There is a hatch in the side wall of an outdoor cabinet, through which a switch and some screws are reached every few years. It needs a cover.

From the hatch's centre: the opening is 296 mm wide and 220 mm high, with 6 mm corners. Round it the wall is flat and free for 18 mm. Behind the wall are six M5 threads, at x = -142, 0 and 142, y = ±117.5. A foam gasket, 3 mm thick when free, lies between wall and cover, and should end up at about 2 mm. The cover has to keep out dust and hose water (IP55) and bear a hand leaning on it. It comes off with a screwdriver. Only 300 are needed a year, so there is no money for a tool.

A flat plate is enough. It overlaps the opening by 15 mm all round, so it measures 326 x 250 mm. The screw rows then run along the middle of the upper and lower rims, and press the gasket evenly on both sides of the screws. The corners have a radius of 21 mm, 6 + 15, which keeps the rim equally wide round the corners.

Between screws 142 mm apart, and down the short sides where there are none, a thin plate would bow and let the foam relax. I therefore make it 3 mm thick rather than fold its edges. A folded edge would add work and catch water.

It is DC01, cut by laser with its six 5.5 mm holes in one go and then powder-coated. The holes leave half a millimetre of play for the wall's threads. Sealing screws with a ring under the head close them.

The model, in build123d:

```python
"""Service cover."""

from build123d import *

CLEAR = {3: 3.4, 4: 4.5, 5: 5.5, 6: 6.6, 8: 9, 10: 11, 12: 13.5, 16: 17, 20: 22}
SERVICE_W = 296
SERVICE_H = 220
SERVICE_R = 6
SERVICE_RIM = 15
SERVICE_COVER_T = 3
SERVICE_SCREWS = [(k * (SERVICE_W / 2 - SERVICE_R), side * (SERVICE_H + SERVICE_RIM) / 2) for k in (-1, 0, 1) for side in (-1, 1)]
STANDING = (Align.CENTER, Align.CENTER, Align.MIN)
CENTRE = [(0, 0)]


def boss(d, z0, z1, at=CENTRE, mode=Mode.ADD):
    with Locations(*[(x, y, z0) for x, y in at]):
        Cylinder(d / 2, z1 - z0, align=STANDING, mode=mode)


def bore(d, z0, z1, at=CENTRE):
    boss(d, z0, z1, at, Mode.SUBTRACT)


def panel(width, height, radius, z0, z1, at=CENTRE, mode=Mode.ADD):
    with BuildSketch(Plane.XY.offset(z0)) as sketch:
        with Locations(*at):
            RectangleRounded(width, height, radius)
    extrude(sketch.sketch, z1 - z0, mode=mode)


thickness = SERVICE_COVER_T
hole = CLEAR[5]
opening = False

with BuildPart() as plate:
    panel(SERVICE_W + 2 * SERVICE_RIM, SERVICE_H + 2 * SERVICE_RIM, SERVICE_R + SERVICE_RIM, 0, thickness)
    if opening:
        panel(SERVICE_W, SERVICE_H, SERVICE_R, 0, thickness, mode=Mode.SUBTRACT)
    bore(hole, 0, thickness, SERVICE_SCREWS)

result = plate.part
```
